A floating dredge has arches that guide its traverse rope. Each arch leg stands on a deck frame, braced fore and aft by a gusset on a foot plate. The tail of that gusset ends over the open middle of the frame and needs support there.

- The frame is two channels, 100 high, flanges 40, wall 6, with their open sides facing. Their backs are 345 mm apart over the outside.
- The foot plate lies on top of the frame. The gusset's line crosses the support 60 mm in from the frame's inboard edge.
- Rope pull rocks the arch: the gusset's tail pulls up or presses down with up to 24 kN.
- Nothing may stand above the channels' top faces except the foot plate.
- Outdoors, over waste water.
- 48 a year.

The load lands 20 mm beyond the channel's flange, where only the foot plate would carry it. A rib across the frame takes it to both channel webs instead.

It is laser-cut from 10 mm S355, welded in and painted with the frame. The body is 333 mm long, from web to web, and 87.6 mm high, which leaves 0.2 mm above and below it inside the channels. Between the flanges a 264.6 mm wide tongue rises another 6.2 mm, flush with the deck, so that the foot plate can be welded straight to it.

The rib's four corners at the webs are taken off by 12 mm at 45 degrees, because a rolled or folded channel of this wall is rounded inside by 6 mm or more. At 6 mm a rib with square corners would stop about 4.5 mm short of each web. The cut clears a radius of up to 12 mm and leaves 63.6 mm of the rib's height to weld to each web. The nearer web takes 20 kN of the load, which is 32 MPa of shear over that height.

As a beam on the two webs it sees 24 kN × 54 × 279 / 333 = 1.1 kN m under the gusset. The section there is 10 × 93.8 mm, which gives 74 MPa. The outline is symmetrical, so one piece fits all four corners.

The model, in CadQuery:

```python
"""Foot rib."""

import cadquery as cq

FRAME_W = 345
RAIL_H = 100
RAIL_W = 40
RAIL_T = 6
RUNG_L = FRAME_W - 2 * RAIL_T
FOOT_RIB_T = 10
FOOT_RIB_CUT = 12  # clears the round inside the rails, between web and flange
WELD_GAP = 0.2


def both_sides(half):
    """A whole outline from its +x half, which runs upward."""
    return [*half, *[(-x, y) for x, y in reversed(half)]]


inside, between = RAIL_H / 2 - RAIL_T - WELD_GAP, FRAME_W / 2 - RAIL_W - WELD_GAP

# it fills both rails and comes up flush with the deck between their flanges
outline = both_sides([
    (RUNG_L / 2 - FOOT_RIB_CUT, -inside),
    (RUNG_L / 2, FOOT_RIB_CUT - inside),
    (RUNG_L / 2, inside - FOOT_RIB_CUT),
    (RUNG_L / 2 - FOOT_RIB_CUT, inside),
    (between, inside),
    (between, RAIL_H / 2),
])
result = cq.Workplane("XY").polyline(outline).close().extrude(FOOT_RIB_T)
```
